- Hangs a plastic lifting rack on the fork bar of a small robot, and lets it be set toward its pinion.
- Datum: the bar's top front edge, on the rack's centreline; y back, z up, x toward the pinion.
- Bar: 24 mm deep, 10 thick. Two M4 screws at y = 4 and 20 come down through it.
- Rack: upright behind the bar. A recess 9.15 mm wide and 1 deep in its front face has its floor at y = 31, from z = -23 to +1. Two M4 screws pass through it at z = -19 and -11.
- Setting: 0.5 mm each way along x.
- Force: up to 50 N, up or down, on the rack's teeth, centred at y = 33.
- It is loosened and reset at each repair.
- Indoor air; 2,000 a year.

The rack stands upright behind a flat bar, so the link between them is a small angle: a foot on the bar and a leg down into the rack's recess. It is cut by laser and bent once, from 2 mm stainless 304. Screw heads will be tightened on it many times, and they would dig into aluminium.

The leg is 9 mm wide, so the 9.15 mm recess holds the rack square without relying on the screws. The foot is 12 mm wide, to leave metal beside its slots, and narrows to 9 mm at the bend. Both slots are 4.2 mm wide and let the screws move 0.5 mm each way toward the pinion.

With the rack pushing up at 50 N, 13 mm behind the rear screw, the foot bends most at that slot: 50 x 13/(6.8 x 4/6) = 143 MPa, about two thirds of yield. The inside radius is 2 mm, equal to the sheet. The bend curves away before the recess ends, so it doesn't touch the rack's face.

CAD program (FreeCAD, mm):

```python
"""Rack angle. The axes point as in the brief, but its datum lies here at x = 0, y = -40, z = 38."""

import FreeCAD as App
import Part
from FreeCAD import Vector

GRID = 8
KIT_HOLE = 4.2  # clears M4
BEAM_W = 24
ANGLE_T = 2  # stainless sheet
RACK_Y = -10
RACK_Z = 15
RACK_SEAT_DEEP = 1
RACK_SET = 0.5  # slots in the foot let the rack be set so far each way along x
FORK_T = 10
FORK_Y = -28
FORK_Z = 33
FORK_TOP = FORK_Z + FORK_T / 2
RACK_ANGLE_W, RACK_FOOT_W, ANGLE_CORNER = 9, 12, 2


def bent_corner(centre, t, width, r=None):
    """A square bend from +y to +z about centre (y, z), whose inside radius is r or one thickness."""
    inside = r or t
    y, z = centre
    x = width / 2
    section = Part.Face(Part.makePolygon([
        Vector(-x, y + inside, z),
        Vector(x, y + inside, z),
        Vector(x, y + inside + t, z),
        Vector(-x, y + inside + t, z),
        Vector(-x, y + inside, z),
    ]))
    return section.revolve(Vector(0, y, z), Vector(1, 0, 0), 90)


def slot(y, z, height):
    """A slot along x, centred on x = 0."""
    r = KIT_HOLE / 2
    a, b = Vector(-RACK_SET, y - r, z), Vector(RACK_SET, y - r, z)
    c, d = Vector(RACK_SET, y + r, z), Vector(-RACK_SET, y + r, z)
    outline = Part.Wire([
        Part.LineSegment(a, b).toShape(),
        Part.Arc(b, Vector(RACK_SET + r, y, z), c).toShape(),
        Part.LineSegment(c, d).toShape(),
        Part.Arc(d, Vector(-RACK_SET - r, y, z), a).toShape(),
    ])
    return Part.Face(outline).extrude(Vector(0, 0, height))


RACK_SEAT_Y = RACK_Y + RACK_SEAT_DEEP
RACK_ANGLE_BEND = (RACK_SEAT_Y - 2 * ANGLE_T, FORK_TOP - ANGLE_T)
RACK_SCREW_Z = (RACK_Z + GRID / 2, RACK_Z + 1.5 * GRID)


def rack_angle_foot():
    y0, y1 = FORK_Y - BEAM_W / 2, RACK_ANGLE_BEND[0]
    foot = Part.makeBox(RACK_FOOT_W, y1 - y0, ANGLE_T, Vector(-RACK_FOOT_W / 2, y0, FORK_TOP))
    foot = foot.makeFillet(ANGLE_CORNER, [
        e for e in foot.Edges if e.BoundBox.ZLength > ANGLE_T / 2 and abs(e.CenterOfMass.y - y0) < 0.01
    ])
    foot = foot.makeChamfer((RACK_FOOT_W - RACK_ANGLE_W) / 2, [
        e for e in foot.Edges if e.BoundBox.ZLength > ANGLE_T / 2 and abs(e.CenterOfMass.y - y1) < 0.01
    ])
    return foot.cut([slot(y, FORK_TOP - 1, ANGLE_T + 2) for y in (FORK_Y - GRID, FORK_Y + GRID)])


def rack_angle_leg():
    y0 = RACK_SEAT_Y - ANGLE_T
    leg = Part.makeBox(RACK_ANGLE_W, ANGLE_T, RACK_ANGLE_BEND[1] - RACK_Z, Vector(-RACK_ANGLE_W / 2, y0, RACK_Z))
    leg = leg.makeFillet(ANGLE_CORNER, [
        e for e in leg.Edges if e.BoundBox.YLength > ANGLE_T / 2 and abs(e.CenterOfMass.z - RACK_Z) < 0.01
    ])
    return leg.cut([
        Part.makeCylinder(KIT_HOLE / 2, ANGLE_T + 2, Vector(0, y0 - 1, z), Vector(0, 1, 0)) for z in RACK_SCREW_Z
    ])


leg, foot, bend = rack_angle_leg(), rack_angle_foot(), bent_corner(RACK_ANGLE_BEND, ANGLE_T, RACK_ANGLE_W)
angle = bend.multiFuse([foot, leg]).removeSplitter()

result = angle
Part.show(result)
```
